This plate joins the two track pods of a small indoor robot chassis and carries whatever the customer mounts on it. 500 are needed a year. The datum is the plate's centre.

- Side plates of 1.9 mm steel stand with their inner faces 77.5 mm to each side. Their top edges are level for 98 mm ahead and behind, and the plate is welded there with its top flush.
- Each side plate has two locating notches, 16.2 mm wide and open at the top, centred 45 mm ahead and behind.
- The payload is 15 kg, on six M4 screws on a 71.5 mm circle, two of them on the lengthwise centreline. Its base is 100 mm round, with a 12.5 mm centre hole.
- The tracks that bear the load run 104.5 mm to each side.
- A stiffener 16.1 mm deep and 1.9 mm thick is welded under the front edge and another under the rear edge.
- Dry rooms; the frame is painted after welding.

Half the payload, 73.5 N, at 104.5 mm gives 7.7 N m at the middle. In 1.9 mm sheet, the gauge of the side plates, that is 96 MPa across the holes with no help from the stiffeners. Low-carbon DC01 bears that and welds easily, so a flat laser-cut blank is enough.

The plate is 196 mm long at its sides, to use the full weld length where the pods' bending enters. It narrows to 154 mm over the middle 81 mm. That still leaves 27 mm round the payload's base and saves about 74 g.

Four tabs, 16 mm wide, reach through the side plates and end flush with their far faces. They have 0.2 mm of play in the notches and set the pods' position before welding. The M4 holes are 4.5 mm, so that a coat of 0.06 to 0.1 mm on the wall still leaves 4.3 to 4.38 mm. Holes of 4.2 mm would be too tight: even a fine clearance hole for M4 is 4.3 mm, and the coat would leave only 4.0 to 4.08 mm, so six screws wouldn't all enter.

The model, in build123d:

```python
"""Deck."""

from build123d import *

T = 1.9  # 14 gauge, for 2 mm
POD_IN = 77.5
STEP_Y = -98
DECK_Y, WAIST_Y, WAIST_X = -STEP_Y, 77, 40.5
DECK_HOLE, DECK_BOLT, DECK_PCD = 12.5, 4.5, 71.5  # six M4 screws for the payload, with room for the coat
TAB_YS, TAB_W = (-45, 45), 16  # tabs that locate the deck in the side plates for welding

edge = [(POD_IN, DECK_Y), (WAIST_X, WAIST_Y), (-WAIST_X, WAIST_Y), (-POD_IN, DECK_Y)]
with BuildPart() as deck:
    with BuildSketch():
        Polygon(*edge, *[(-x, -y) for x, y in edge], align=None)
        with Locations([(0, y) for y in TAB_YS]):
            Rectangle(2 * (POD_IN + T), TAB_W)
        Circle(DECK_HOLE / 2, mode=Mode.SUBTRACT)
        with PolarLocations(DECK_PCD / 2, 6, 90):
            Circle(DECK_BOLT / 2, mode=Mode.SUBTRACT)
    extrude(amount=T)

result = deck.part
```
